- Closes the service opening in the back of a robot's elbow; plugs and cable clamps lie behind it.
- Datum: the opening's centre, x across, y up. Opening 80 × 78 mm.
- The housing has M4 threads at x = ±46, y = ±43, in a flat face 118 wide that begins 52 below the centre and ends 55 above.
- Two cables, 7.2 and 5 mm thick, leave through the lid at (10, 4) in a bought rubber grommet made for a 25 mm hole in 2 mm sheet.
- Visible from outside; dry room; knocks from tools.
- 1,000 a year, taken off at each service.

The grommet settles the thickness: its groove fits 2 mm sheet. In that gauge I prefer DC01 steel to aluminium, since it dents less when a tool hits it, and at this size the extra weight is small.

The outline is 106 × 100 mm with 6 mm corners. It laps the opening by 13 mm at the sides and 11 above and below, and leaves 7 mm round the centre of each screw hole. It stays inside the flat face on all sides, the tightest gap being 2 mm at the bottom.

Four holes of 4.5 mm take the M4 screws, and a 25 mm hole at (10, 4) takes the grommet. Everything is in the flat, so one laser pass makes the part. Tumbling takes off the edges, which would otherwise show through the paint and cut the grommet.

CAD program (CadQuery, mm):

```python
"""Elbow lid."""

import cadquery as cq

CLEAR = {3: 3.4, 4: 4.5, 5: 5.5, 6: 6.6, 8: 9}
LID = (106, 100)
LID_T = 2
LID_HOLES = (92, 86)
LID_GROMMET = (10, 4)


def corners(w, h, centre=(0, 0)):
    return [(centre[0] + i * w / 2, centre[1] + j * h / 2) for i, j in ((1, 1), (-1, 1), (-1, -1), (1, -1))]


lid = (
    cq.Workplane("XY")
    .box(*LID, LID_T, centered=(True, True, False))
    .edges("|Z")
    .fillet(6)
    .cut(cq.Workplane("XY").pushPoints(corners(*LID_HOLES)).circle(CLEAR[4] / 2).extrude(LID_T))
    .cut(cq.Workplane("XY").center(*LID_GROMMET).circle(12.5).extrude(LID_T))
)

result = lid
```
